A servo's motor drives this gear wheel, the first and fastest of four reductions. The wheel turns a small steel pinion fixed in its centre.

- Motor pinion: 9 teeth, module 0.3, 20°, profile shift +0.45, tip 3.47 mm, 2 mm long, on 9 mm centres.
- Reduction: at least 5.5:1.
- Centre pinion: 12 teeth, module 0.3, shift +0.4, each tooth thinned by 0.02 mm. At its lower end the teeth are turned to 3.9 mm diameter over 1.0 mm, below a shoulder.
- Torque: 0.06 N·m at stall; about 2,800 rpm unloaded.
- Room: a fixed boss stands 7.99 mm from the wheel's axis. Heights from the pinion's lower end: floor at −0.4 mm, next gear at +1.5 mm.
- Greased, in a closed case. Backlash about 0.06 mm.
- The finest hob is module 0.3; 50,000 wheels a year.

On 9 mm centres in module 0.3 the two gears share 60 teeth, so the wheel gets 51 and the ratio is 5.67. The motor pinion's +0.45 shift is matched by −0.45 here, which keeps the centres at 9 mm. The tip is then 15.6 mm across and passes the fixed boss by 0.19 mm.

Tooth force is only 0.06 / 0.00765 = 8 N. Brass carries that without heat treatment and cuts quickly, so the blank is parted from bar and hobbed. A thickness of 1.0 mm matches the pinion's turned-down end and leaves 0.5 mm under the next gear.

The centre hole copies the pinion's teeth, so they carry the torque and the press fit only holds the parts together. It is 0.015 mm tight over the tips and clear at the roots. Each tooth is thinned by 0.03 mm, this gear's half of the backlash.

The model, in CadQuery:

```python
"""First wheel."""

import math
import cadquery as cq

# teeth, module, shift, tip, thinned
STAGE_1 = (9, 0.3, 0.45, 3.47, 0.03), (51, 0.3, -0.45, 15.6, 0.03)
STAGE_2 = (12, 0.3, 0.4, 4.38, 0.02), (48, 0.3, -0.4, 14.75, 0.02)  # the pinion in this wheel's centre, and the next wheel, which it drives
PRESSURE_ANGLE = 20
STUB_PRESS = 0.015
WHEEL_1_T = 1.0
STUB_1 = 3.9
STUB_RELIEF = 0.08


def polar(r, degrees):
    return r * math.cos(math.radians(degrees)), r * math.sin(math.radians(degrees))


def root_d(gear):
    teeth, module, shift, _, _ = gear
    return module * (teeth - 2.5 + 2 * shift)


def half_tooth(r, gear):
    """Half the angle that an involute tooth covers at radius r."""
    teeth, module, shift, _, thinned = gear
    pressure, pitch_d = math.radians(PRESSURE_ANGLE), module * teeth
    at_r = math.acos(min(pitch_d / 2 * math.cos(pressure) / r, 1))
    thickness = module * (math.pi / 2 + 2 * shift * math.tan(pressure)) - thinned
    return math.degrees(thickness / pitch_d + math.tan(pressure) - pressure - math.tan(at_r) + at_r)


def gear_outline(gear, root=None):
    """Spur teeth with round roots, the first on +X."""
    teeth, module, _, tip_d, _ = gear
    r_tip, r_root = tip_d / 2, (root or root_d(gear)) / 2
    r_foot = r_root + module / 4
    r_form = max(r_foot, module * teeth / 2 * math.cos(math.radians(PRESSURE_ANGLE)))
    r_mid = (r_form + r_tip) / 2
    foot, mid, tip = [half_tooth(r, gear) for r in (r_form, r_mid, r_tip)]
    pitch = 360 / teeth
    outline = cq.Workplane("XY").moveTo(*polar(r_foot, -foot))
    for k in range(teeth):
        a = k * pitch
        if r_form > r_foot:
            outline = outline.lineTo(*polar(r_form, a - foot))
        outline = (
            outline.threePointArc(polar(r_mid, a - mid), polar(r_tip, a - tip))
            .threePointArc(polar(r_tip, a), polar(r_tip, a + tip))
            .threePointArc(polar(r_mid, a + mid), polar(r_form, a + foot))
        )
        if r_form > r_foot:
            outline = outline.lineTo(*polar(r_foot, a + foot))
        outline = outline.threePointArc(polar(r_root, a + pitch / 2), polar(r_foot, a + pitch - foot))
    return outline.close()


def stub_hole(gear, stub):
    """A wheel's toothed hole, tight on the tips and flanks of its pinion's stub teeth."""
    teeth, module, shift, _, thinned = gear
    return gear_outline((teeth, module, shift, stub - STUB_PRESS, thinned + STUB_PRESS / 2), root=root_d(gear) + STUB_RELIEF)


stage = STAGE_1
thickness = WHEEL_1_T
next_stage = STAGE_2
stub = STUB_1

result = (
    gear_outline(stage[1])
    .extrude(thickness)
    .cut(stub_hole(next_stage[0], stub).extrude(thickness))
)
```
